We hang the drone's generator and fuel tank on one removable belly plate; please draw it up. Positions are (x forward from the masts, y left), in mm.

The skin's opening is x = -92 to 31, y = ±135, with 18 mm corners. M3 threads above are at (-86, ±88), (25, ±88) and (-30.5, ±129).

The generator, 0.85 kg, stands on four M3 rubber mounts 54 × 116 apart about (-22, 36). Its hot outlet, 44 mm square, passes down at (-22, 62) and shakes with it. A hood over it has four M3 screws, 50 × 157 apart, on the same centre. The tank, 76 × 66, sits at (-24, -82) under two 16 mm straps at x = -46 and -2. Its 10 mm filler points down at the centre, and a 5 mm vent at (-24, -102). An M6 switch goes at (-71, -42).

The fan wants 15 cm² of intake from below, and rain must drain. Landing load is 90 N. Forty a year.

Heat, fuel and vibration rule out plastic or wood next to the exhaust. I use a flat plate of 1 mm 5052-H32, cut on the laser, with 0.4 mm of gap to the skin.

The outlet gets a 48 mm square opening with 7 mm corners. That leaves 2 mm on every side, so the duct can move on its rubber mounts without touching.

Seven slots of 7 × 38 mm lie between the outlet and the tank. They let in about 18 cm² of air, and rain leaves by them.

The tank's straps pass through four slots of 18 × 3 mm close beside it. The filler and vent come through holes 1 mm larger than themselves, so the tank is filled from below and any overflow drips outside.

Six 3.4 mm holes hold the plate, which makes 15 N a screw in a landing. Eight more take the generator and its hood, and a 6.2 mm hole takes the switch.

CAD program (FreeCAD, mm):

```python
"""Engine hatch."""

import FreeCAD as App
import Part
from FreeCAD import Vector

SIDES = (1, -1)
HATCH, HATCH_LIP, HATCH_PLAY = 1, 12, 0.4
ENGINE_BAY = (-80, 19)
BAY_HALF = 123
M3_CLEAR = 3.4
HOOD_SCREWS = (50, 157)
STRAP_W = 16
GENERATOR_HOLES = (54, 116)
GENERATOR_AT, TANK_AT, TANK = (-22, 36), (-24, -82), (76, 66, 68)
IGNITION_AT = (-71, -42)
TANK_STRAPS = (-22, 22)
FILLER = 10
TANK_VENT = (0, -20, 5)
AIR_DUCT = (26, 44)


def grid(size):
    return [(i * size[0] / 2, j * size[1] / 2) for i in (1, -1) for j in (1, -1)]


def rectangle(x0, x1, y0, y1, radius):
    """A flat rectangular face with rounded corners."""
    corners = [
        (x1 - radius, y1 - radius, 0),
        (x0 + radius, y1 - radius, 90),
        (x0 + radius, y0 + radius, 180),
        (x1 - radius, y0 + radius, 270),
    ]
    arcs = [Part.makeCircle(radius, Vector(x, y, 0), Vector(0, 0, 1), a, a + 90) for x, y, a in corners]
    edges = []
    for arc, following in zip(arcs, arcs[1:] + arcs[:1]):
        start = arc.valueAt(arc.LastParameter)
        end = following.valueAt(following.FirstParameter)
        edges += [arc, Part.makeLine(start, end)]
    return Part.Face(Part.Wire(edges))


def bay_plan(bay, grow):
    """A centre hatch's opening, grown all round."""
    return rectangle(bay[0] - grow, bay[1] + grow, -BAY_HALF - grow, BAY_HALF + grow, 6 + grow)


def bay_screws(bay):
    ends = [(x, s * (BAY_HALF - 35)) for x in (bay[0] - HATCH_LIP / 2, bay[1] + HATCH_LIP / 2) for s in SIDES]
    return ends + [(sum(bay) / 2, s * (BAY_HALF + HATCH_LIP / 2)) for s in SIDES]


def cut_sheet(plan, cuts, holes, thickness):
    """A flat piece: its outline, less cut-outs and round holes (x, y, diameter)."""
    up = Vector(0, 0, thickness)
    tools = [face.extrude(up) for face in cuts]
    tools += [Part.makeCylinder(d / 2, thickness, Vector(x, y, 0)) for x, y, d in holes]
    return plan.extrude(up).cut(tools)


def around(at, points):
    return [(at[0] + x, at[1] + y) for x, y in points]


def cut_out(at, length, width, radius):
    x, y = at
    return rectangle(x - length / 2, x + length / 2, y - width / 2, y + width / 2, radius)


ENGINE_SCREWS = around(GENERATOR_AT, grid(GENERATOR_HOLES))
HOOD_HOLES = around(GENERATOR_AT, grid(HOOD_SCREWS))
SWITCH_HOLE = 6.2

inlets = [cut_out((x, 4), 7, 38, 3.4) for x in range(-70, 12, 12)]  # they feed the fan from below and drain the bay
outlet = cut_out((GENERATOR_AT[0], GENERATOR_AT[1] + AIR_DUCT[0]), AIR_DUCT[1] + 4, AIR_DUCT[1] + 4, 7)
straps = [cut_out((TANK_AT[0] + x, TANK_AT[1] + s * (TANK[1] / 2 + 0.5)), STRAP_W + 2, 3, 1.4) for x in TANK_STRAPS for s in SIDES]
spigots = [(*TANK_AT, FILLER + 1), (*around(TANK_AT, [TANK_VENT[:2]])[0], TANK_VENT[2] + 1)]
holes = [(x, y, M3_CLEAR) for x, y in bay_screws(ENGINE_BAY) + ENGINE_SCREWS + HOOD_HOLES] + [(*IGNITION_AT, SWITCH_HOLE)] + spigots

result = cut_sheet(bay_plan(ENGINE_BAY, HATCH_LIP - HATCH_PLAY), inlets + [outlet] + straps, holes, HATCH)
Part.show(result)
```
